Design the shaft of a 3,000 rpm servo motor. Stations are from the mounting face, positive forward.

- Driven hub: 19 h6, ending at +50; key 6 x 6 x 40 centred at +26; M6 thread 15 deep. The hub must clear a pilot 3 mm high.
- Lip seal for 22 mm, from +2.5 to -4.5.
- Front bearing, bore 25, from -8 to -23, fixes the shaft endwise; a 25 x 1.2 circlip goes in front of it.
- Rotor core: bore 26.1, from -36 to -256, slid on from the rear. Tabs 3.85 wide reach in to 11.5 from the axis. Behind it a ring with a 26.00 bore is shrunk on, to -262.
- Rear bearing, bore 20, from -286 to -300, then a 16 mm hole.
- Encoder hub: bore 10, from -314 to -324.
- 19 N m peak; 300 N sideways at +26.
- The core's magnets start 14.7 from the axis; the shaft must not short their flux.

The magnets rule out ordinary steel, so the shaft is stainless 303, which is austenitic and turns well. It is turned from bar, slotted, and ground between centres so that all seats run true.

Bare 303 is too soft for the seal. The lip rubs at 3.5 m/s, which calls for about 45 HRC, and 303 stays below 30, so the lip would wear a groove and leak. So the 22 mm journal carries 0.1 mm of hard chromium, which is harder than 60 HRC. The journal is ground to 21.8, plated, and ground back to 22; the model has the finished size.

A 31 mm collar between -23 and -36 is the highest step. The front bearing stops on one side of it and the core on the other, and every diameter falls away from there, so each part slides on from its own end.

The 19 mm end stops at +3.5, so a hub drawn home clears the pilot by 0.5 mm. The weakest section is the keyway's inner end, at +6: bending there is 300 × 20 / 540 = 11 MPa, and torsion 16 MPa at 19 N m.

The core seat is 26.04 mm: 0.06 of play for the core, 0.04 of grip for the ring. A 4 mm slot along it takes the tabs. Behind it the shaft drops to 25.6, then to 20 for the bearing. The 9.99 mm stub has a shoulder at -314 that sets the encoder hub's position.

The part in build123d (millimetres):

```python
"""Shaft."""

from math import hypot, radians, tan
from build123d import *

PILOT_HIGH = 3
FRONT_LONG = 26
HOUSING_LONG = 238
REAR_LONG = 46
LEAD_IN = 0.5
HOUSING_FRONT_AT = -FRONT_LONG
HOUSING_REAR_AT = HOUSING_FRONT_AT - HOUSING_LONG
REAR_FACE_AT = HOUSING_REAR_AT - REAR_LONG
TAP_DRILL = {1.6: 1.25, 3: 2.5, 4: 3.3, 5: 4.2, 6: 5}
PITCH = {1.6: 0.35, 3: 0.5, 4: 0.7, 5: 0.8, 6: 1}
SEAL_BORE = 22  # the journal's finished size: ground to 21.8, hard chromium plated over size, and ground back to leave 0.1 of chromium
FRONT_BEARING, FRONT_BEARING_AT = (25, 52, 15), -23  # 6205 to ISO 15, fixed
CIRCLIP_THICK, CIRCLIP_GROOVE_D, CIRCLIP_GROOVE_WIDE = 1.2, 23.9, 1.35  # DIN 471: the groove is 1.3 to 1.44 wide
CIRCLIP_AT = FRONT_BEARING_AT + FRONT_BEARING[2]
CIRCLIP_FLANK_AT = CIRCLIP_AT + CIRCLIP_THICK + 0.05  # the flank that holds the rotor
REAR_BEARING = (20, 47, 14)
REAR_BEARING_AT = -300
ENCODER_PAD_HIGH = 3
STACK_AT = -42
MODULES, MODULE_LONG, SPACER_THICK = 3, 70, 2
STACK_LONG = MODULES * MODULE_LONG + (MODULES - 1) * SPACER_THICK
RING_THICK = 6
ROTOR_BORE = 26
DRIVE_SLOT_WIDE = 4
DRIVE_SLOT_FROM = 11.2
SHAFT_D, SHAFT_END_AT, SHAFT_SHOULDER_AT, SHAFT_CHAMFER = 19, 50, PILOT_HIGH + 0.5, 1  # a hub that is drawn home clears pilot and seal
KEY = 6
KEY_LONG = 40
KEYWAY_WIDE = 5.98
KEYWAY_DEEP = 3.5
KEY_AT = 26
END_THREAD_DEEP, END_CENTRE_D = 15, 8  # M6 with a 60 degree centre
JOURNAL_GRIP, JOURNAL_AT, COLLAR_D, SEAT_D, NECK_D = 0.005, -5, 31, ROTOR_BORE + 0.04, 25.6
TAIL_D, STUB_D, TAIL_CENTRE_D, SHOULDER_R = 13, 9.99, 4, 0.4
ENCODER_AT = REAR_FACE_AT - ENCODER_PAD_HIGH
HUB_FROM = 1
HUB_LONG = 10
BOTTOM = (Align.CENTER, Align.CENTER, Align.MIN)
TOP = (Align.CENTER, Align.CENTER, Align.MAX)


def lean(length, angle):
    return length * tan(radians(angle))


def section(points, rounds=(), radius=0):
    """A half section (r, z) to revolve; the corners listed under rounds get the radius."""
    with BuildSketch(Plane.XZ) as sketch:
        Polygon(*points, align=None)
        if rounds:
            fillet([v for v in sketch.vertices() if any(hypot(v.X - points[k][0], v.Y - points[k][1]) < 1e-6 for k in rounds)], radius)
    return sketch.sketch


def drilled(d, deep):
    """A blind hole from z = 0 downward, with the drill's point."""
    with BuildPart() as hole:
        revolve(section([(0, 0), (d / 2, 0), (d / 2, -deep), (0, -deep - lean(d / 2, 20))]), Axis.Z)
    return hole.part


def drill_deep(d, deep):
    return deep + 3 * PITCH[d]


def tapped(d, deep, drill=None):
    """A tapped hole from z = 0 downward; the tap drill runs on past the thread."""
    with BuildPart() as hole:
        add(drilled(TAP_DRILL[d], drill or drill_deep(d, deep)))
        Cylinder(d / 2, deep, align=TOP)
    return hole.part


def shaft_steps():
    """(diameter, from, to) from the drive end to the encoder."""
    rear_shoulder, rotor_end = REAR_BEARING_AT + REAR_BEARING[2], STACK_AT - STACK_LONG - RING_THICK - 1
    ends = [(SHAFT_D, SHAFT_SHOULDER_AT), (SEAL_BORE, JOURNAL_AT), (FRONT_BEARING[0] + JOURNAL_GRIP, FRONT_BEARING_AT), (COLLAR_D, STACK_AT + RING_THICK), (SEAT_D, rotor_end), (NECK_D, rear_shoulder),
            (REAR_BEARING[0] + JOURNAL_GRIP, REAR_BEARING_AT - LEAD_IN), (TAIL_D, ENCODER_AT - HUB_FROM), (STUB_D, ENCODER_AT - HUB_FROM - HUB_LONG)]
    return [(d, start, end) for (d, end), start in zip(ends, [SHAFT_END_AT] + [end for _, end in ends])]


def shaft_lead(d):
    return SHAFT_CHAMFER if d == SHAFT_D else (SEAT_D - NECK_D) / 2 if d == SEAT_D else LEAD_IN


def shaft_outline():
    """(r, z) along the shaft, each step with a lead-in on the side from which its mate comes."""
    points = []
    for d, start, end in shaft_steps():
        r, lead = d / 2, shaft_lead(d)
        points += [(r - lead, start), (r, start - lead)] if start >= FRONT_BEARING_AT else [(r, start)]
        points += [(r, end + lead), (r - lead, end)] if end < FRONT_BEARING_AT else [(r, end)]
    return [p for p, after in zip(points, points[1:] + [(0, 0)]) if hypot(p[0] - after[0], p[1] - after[1]) > 1e-6]


outline, groove = [(0, SHAFT_END_AT), *shaft_outline()], CIRCLIP_FLANK_AT - CIRCLIP_GROOVE_WIDE
roots = [k for k in range(2, len(outline) - 1) for a, b in ((k - 1, k + 1), (k + 1, k - 1)) if outline[a][1] == outline[k][1] and outline[a][0] > outline[k][0] == outline[b][0]]
slot_long = STACK_AT - REAR_BEARING_AT - REAR_BEARING[2] + 2 * DRIVE_SLOT_WIDE
with BuildPart() as shaft:
    revolve(section([*outline, (0, outline[-1][1])], roots, SHOULDER_R), Axis.Z)
    revolve(section([(CIRCLIP_GROOVE_D / 2, groove), (COLLAR_D, groove), (COLLAR_D, groove + CIRCLIP_GROOVE_WIDE), (CIRCLIP_GROOVE_D / 2, groove + CIRCLIP_GROOVE_WIDE)]), Axis.Z, mode=Mode.SUBTRACT)
    with BuildSketch(Plane.YZ.offset(SHAFT_D / 2 - KEYWAY_DEEP)):
        with Locations((0, KEY_AT)):
            SlotOverall(KEY_LONG, KEYWAY_WIDE, rotation=90)
    extrude(amount=KEY, mode=Mode.SUBTRACT)
    with BuildSketch(Plane.YZ.offset(DRIVE_SLOT_FROM)):  # takes the tabs of the rotor laminations
        with Locations((0, STACK_AT + DRIVE_SLOT_WIDE - slot_long / 2)):
            SlotOverall(slot_long, DRIVE_SLOT_WIDE, rotation=90)
    extrude(amount=DRIVE_SLOT_WIDE, mode=Mode.SUBTRACT)
    with Locations((0, 0, SHAFT_END_AT)):
        add(tapped(6, END_THREAD_DEEP), mode=Mode.SUBTRACT)
        Cone(0, END_CENTRE_D / 2, lean(END_CENTRE_D / 2, 60), align=TOP, mode=Mode.SUBTRACT)
    with Locations((0, 0, outline[-1][1])):  # centre for turning and grinding
        Cone(TAIL_CENTRE_D / 2, 0, lean(TAIL_CENTRE_D / 2, 60), align=BOTTOM, mode=Mode.SUBTRACT)

result = shaft.part
```
